- The drum of a hub-motor wheel: tyre outside, motor magnets inside, a cover on each end.
- Datum: the tyre's middle plane and the wheel's axis.
- Tyre: bore 128 mm, seat 44 mm long, bonded on.
- Magnet ring: 111.94 mm outside, 30 mm long, centred on the datum, bonded in. It has its own steel back. It runs 0.5 mm from the stator, so it must be true to both covers.
- Covers: they carry the bearings. Spigots 2 mm long, 111.96 mm on the inboard cover and 109.96 mm on the outboard one. Each has six M4 x 12 screws on a 120 mm circle, through a 4 mm flange.
- Loads: 1324 N radially in a bounce; 18 N m of peak torque.
- Indoor floors; 400 a year.

Because the magnet ring brings its own steel, the rim needn't carry flux and can be aluminium. It is turned from tube, 128 mm outside and 44 mm long.

The 0.5 mm gap settles how it is made. The 112 mm bore locates both the magnets and the inboard cover, and the outboard cover's 110 mm seat is turned in the same chucking, to H7. Each spigot then has at least 0.04 mm of play.

The change from 112 to 110 mm is also a shoulder, 15 mm from the middle plane. The magnet ring slides in from the inboard end until it meets that shoulder, and so is centred without a gauge.

The wall is at least 8 mm thick, which leaves 2 mm of metal or more on each side of the M4 threads. These are 9.5 mm deep, for the 8 mm of screw that pass the flange.

The model, in OpenSCAD:

```openscad
// Rim.

$fn = 192;

rim_r = 64;
rim_half = 22;
rim_bore = 112;
rim_step_bore = 110;
rim_thread = 9.5;
cover_screw_r = 60;
cover_screws = 6;
magnet_half = 15;
edge_break = 0.5;
eps = 0.01;

module rim_blank() {
    bore_r = rim_bore / 2;
    step_r = rim_step_bore / 2;
    c = edge_break;

    rotate_extrude()
        polygon([
            [bore_r, -rim_half + c],
            [bore_r + c, -rim_half],
            [rim_r - c, -rim_half],
            [rim_r, -rim_half + c],
            [rim_r, rim_half - c],
            [rim_r - c, rim_half],
            [step_r + c, rim_half],
            [step_r, rim_half - c],
            [step_r, magnet_half],
            [bore_r, magnet_half]
        ]);
}

module cover_holes() {
    for (i = [0 : cover_screws - 1])
        rotate([0, 0, 50 + i * 360 / cover_screws])
            translate([cover_screw_r, 0, rim_half - rim_thread])
                cylinder(h = rim_thread + eps, r = 4 / 2);  // M4
}

difference() {
    rim_blank();
    cover_holes();
    mirror([0, 0, 1]) cover_holes();
}
```
